On each side of a robot's battery bay is an equipment bay, and we need its floor, 200 a year. Coordinates are from the robot's centre, x along it and y outward. The inner edge lies on top of the battery bay's wall, which is 2 thick with its inside face at y = 148; the opening there runs to x = ±306.5. The outer wall's inside face is at y = 313 between x = ±223.8, with an inside bend radius of 2 at each end, and from there the walls flare in a straight line to x = ±306.5 at y = 152.5. All are welded aluminium. An equipment tray of about 2 kg stands on four M4 press-in standoffs at x = ±205, y = 166 and 280, and kerbs triple its weight. Cable clips hang below on M4 press-in studs at (±228.0, 283.0) and (±210.9, 211.3). Tyres spray the underside, and the robot is over its weight target.

About 60 N on four points is next to nothing, so weight and the press-in fasteners set the thickness. I use 1.5 mm 5052-H32, which still holds M4 standoffs and studs. Against 2 mm it saves 0.12 kg a floor.

The outline is a trapezoid that fills the bay from wall to wall, 613 long at the inner edge and 448 at the outer. The inner edge runs to y = 148, so it covers the full thickness of the wall below it and gives the weld a seat. The two outer corners have a 3 mm radius to clear the 2 mm bends in the wall.

It stays flat: laser cutting makes the outline, four 7.1 mm holes for the standoffs and four 4 mm holes for the studs in one pass, and there is nothing to bend.

The part in build123d (millimetres):

```python
"""Wing floor."""

import math
from build123d import *

WAIST_Y = 315
SHEET_T = 2
WING_X, WING_FLARE_X, WING_Z = 225, 310, 345
BAY_Y = 150
BAY_INSIDE = BAY_Y - SHEET_T
WING_MOUTH_X, WING_FLOOR_T = 306.5, 1.5
GLAND_ALONG = 98
GLAND_Z = 378
M4_STANDOFF_D = 7.1
STUD_D = 4
MOTOR_CABLE_D = 8
LEAD_ASIDE = 60
LEAD_DIVE = 60
LEAD_UNDER = 46
P_CLIP_W, P_CLIP_T, P_CLIP_REACH = 12, 1.5, 14
TRAY_Y = 223
TRAY_SCREWS = [(x, y) for x in (-205, 205) for y in (-57, 57)]


def polar(r, angle):
    return r * math.cos(math.radians(angle)), r * math.sin(math.radians(angle))


def holes(places, diameter, z=0, depth=None):
    """Holes along z, to a depth from the face at z, or right through."""
    with Locations(*[(x, y, z) for x, y in places]):
        Hole(diameter / 2, depth)


FLARE_ANGLE = math.degrees(math.atan2(WAIST_Y - BAY_Y, WING_FLARE_X - WING_X))
WING_INSIDE_X = WING_X - SHEET_T * math.tan(math.radians(FLARE_ANGLE / 2))


def on_flare(along):
    """A point on the outside of the upper bay's flared wall."""
    x, y = polar(along, -FLARE_ANGLE)
    return WING_X + x, WAIST_Y + y


def flare_inside(y):
    return WING_INSIDE_X + (WAIST_Y - SHEET_T - y) / math.tan(math.radians(FLARE_ANGLE)), y


P_CLIP_LIFT = MOTOR_CABLE_D / 2 + P_CLIP_T
LEAD_Y, LEAD_Z = BAY_Y + P_CLIP_LIFT, WING_Z - P_CLIP_LIFT
OUTWARD = Vector(polar(1, 90 - FLARE_ANGLE))
INBOARD = Vector(polar(1, -FLARE_ANGLE))
LEAD_EDGE = Vector(*on_flare(GLAND_ALONG - LEAD_ASIDE - (GLAND_Z - LEAD_Z) / math.tan(math.radians(LEAD_DIVE))), LEAD_Z)
LEAD_BACK = LEAD_EDGE - OUTWARD * LEAD_UNDER
LEAD_WALL = LEAD_BACK + INBOARD * ((LEAD_Y - LEAD_BACK.Y) / INBOARD.Y)


def clip_seat(on_lead, toward_lead, normal):
    """A P-clip's stud on the shell's face, the way from there to the lead, and the face's normal."""
    return on_lead - toward_lead * P_CLIP_REACH - Vector(normal) * P_CLIP_LIFT, toward_lead, Vector(normal)


WING_SEATS = [clip_seat(LEAD_EDGE - OUTWARD * P_CLIP_W, -INBOARD, (0, 0, -1)), clip_seat((LEAD_BACK + LEAD_WALL) / 2, OUTWARD, (0, 0, -1))]
WING_STUDS = [(end * stud.X, stud.Y) for stud, *_ in WING_SEATS for end in (-1, 1)]

front = [(WING_MOUTH_X, BAY_INSIDE), flare_inside(BAY_Y + 2.5), flare_inside(WAIST_Y - SHEET_T)]
with BuildPart() as floor:
    with BuildSketch() as plan:
        Polygon(*front, *[(-x, y) for x, y in reversed(front)], align=None)
        fillet(plan.vertices().group_by(Axis.Y)[-1], 3)
    extrude(amount=WING_FLOOR_T)
    holes([(x, TRAY_Y + y) for x, y in TRAY_SCREWS], M4_STANDOFF_D)  # M4 self-clinching standoffs
    holes(WING_STUDS, STUD_D)  # M4 self-clinching studs

result = floor.part
```
